Inside the nose of a stock-counting drone, one bracket should hold the label camera and its spot lamp, so that both keep pointing at the same place. We build 300 a year.

Datum: aircraft centre line and frame centre, x toward the tail; height zero at the tops of four M3 spacers, at x −80 and −43, y ±34.

The camera stands on the bracket with its lens forward. It has two M3 threads, 6 mm deep, at x −61 and −41, y 14. The lamp weighs 40 g and is held by a hollow M8 stem, level and pointing forward, at y −18 and height 14. Its collar seats at x −96, and its weight sits about 52 mm ahead of that.

Two leads, 2 and 3 mm thick, come up near x −52, y −16. The thicker one ends in a USB plug, 16 × 8 mm across, which must pass the bracket too. The flight controller begins at x −29 and must stay untouched. A hard landing brings 185 m/s².

Camera and lamp need two faces square to each other, which a single bend gives. The bracket is 3 mm aluminium 5052-H32, laser-cut and folded once; this alloy bends well.

The floor measures 52 × 78 mm and ends at x −36, 7 mm short of the controller. All its holes are 3.4 mm. An M3 × 8 screw from below leaves 5 mm in the camera's 6 mm threads. A window of 22 × 20 mm passes the leads and the USB plug.

At the front, a tab 34 mm wide folds up with a 3 mm inside radius, its outer face at x −96. It narrows to 22 mm at the top. The lamp's hole is 8.2 mm and is drilled after bending, so the bend's tolerance doesn't shift its height.

In a hard landing the lamp pulls with 0.04 × 185 = 7.4 N, 52 mm out. Across the hole, the tab sees about 13 MPa.

CAD program (OpenSCAD, mm):

```openscad
// Nose bracket.

$fn = 96;
eps = 0.01;

ARM_Z = 155;
M3_CLEAR = 3.4;
CLAMP_H = 14;
PLATE_T = 2;
PLATE_R = 4;
UPPER_PLATE_Z = ARM_Z + CLAMP_H;
PLATE_TOP = UPPER_PLATE_Z + PLATE_T;
BRACKET_T = 3;
BRACKET_POST_L = 10;
BRACKET_FRONT = -88;
BRACKET_REAR = -36;
BRACKET_HALF_W = 39;
BRACKET_POSTS = [for (x = [-80, -43], y = [-34, 34]) [x, y]];
BRACKET_Z = PLATE_TOP + BRACKET_POST_L;
BRACKET_WINDOW = [-52, -16, 22, 20];  // x, y, length, width
CAMERA_X = -51;
CAMERA_Y = 14;
CAMERA_PITCH = 20;
LAMP_TAB_X = -96;
LAMP_Y = -18;
LAMP_Z = 195;
LAMP_TAB_W = 34;
LAMP_THREAD = 8;

CAMERA_SCREWS = [for (s = [-1, 1]) [CAMERA_X + s * CAMERA_PITCH / 2, CAMERA_Y]];

module rounded_rectangle(length, width, r) {
    offset(r = r)
        square([length - 2 * r, width - 2 * r], center = true);
}

// The nose bracket's flat part, as far as the bend of the lamp's tab.
module bracket_floor() {
    difference() {
        union() {
            translate([(BRACKET_FRONT + BRACKET_REAR) / 2, 0])
                rounded_rectangle(BRACKET_REAR - BRACKET_FRONT, 2 * BRACKET_HALF_W, PLATE_R);
            translate([LAMP_TAB_X + 2 * BRACKET_T, LAMP_Y - LAMP_TAB_W / 2])
                square([20, LAMP_TAB_W]);
        }
        translate([BRACKET_WINDOW[0], BRACKET_WINDOW[1]])
            rounded_rectangle(BRACKET_WINDOW[2], BRACKET_WINDOW[3], PLATE_R);
        for (p = concat(BRACKET_POSTS, CAMERA_SCREWS))
            translate(p)
                circle(d = M3_CLEAR);
    }
}

// The quarter bend between the floor and the lamp's tab, about its axis.
module bracket_bend() {
    intersection() {
        difference() {
            circle(r = 2 * BRACKET_T);
            circle(r = BRACKET_T);
        }
        translate([-2 * BRACKET_T, -2 * BRACKET_T])
            square(2 * BRACKET_T);
    }
}

// The lamp's tab, from the end of its bend upward along y.
module bracket_tab() {
    rise = LAMP_Z - BRACKET_Z - 2 * BRACKET_T;
    top = rise + 10;
    taper = 6;
    r = 6;
    // from a top corner to where its rounding starts
    setback = r / tan((90 + atan(taper / top)) / 2);
    hull() {
        polygon([[-LAMP_TAB_W / 2, 0], [LAMP_TAB_W / 2, 0], [0, rise]]);
        for (s = [-1, 1])
            translate([s * (LAMP_TAB_W / 2 - taper - setback), top - r])
                circle(r = r);
    }
}

// The hole for the lamp's stem M8.
module lamp_hole() {
    translate([LAMP_TAB_X - eps, LAMP_Y, LAMP_Z - BRACKET_Z])
        rotate([0, 90, 0])
            cylinder(d = LAMP_THREAD + 0.2, h = 2 * BRACKET_T + 1);
}

difference() {
    union() {
        linear_extrude(BRACKET_T)
            bracket_floor();
        translate([LAMP_TAB_X + 2 * BRACKET_T, LAMP_Y, 2 * BRACKET_T])
            rotate([90, 0, 0])
                linear_extrude(LAMP_TAB_W, center = true)
                    bracket_bend();
        translate([LAMP_TAB_X, LAMP_Y, 2 * BRACKET_T])
            rotate([90, 0, 90])
                linear_extrude(BRACKET_T)
                    bracket_tab();
    }
    lamp_hole();
}
```
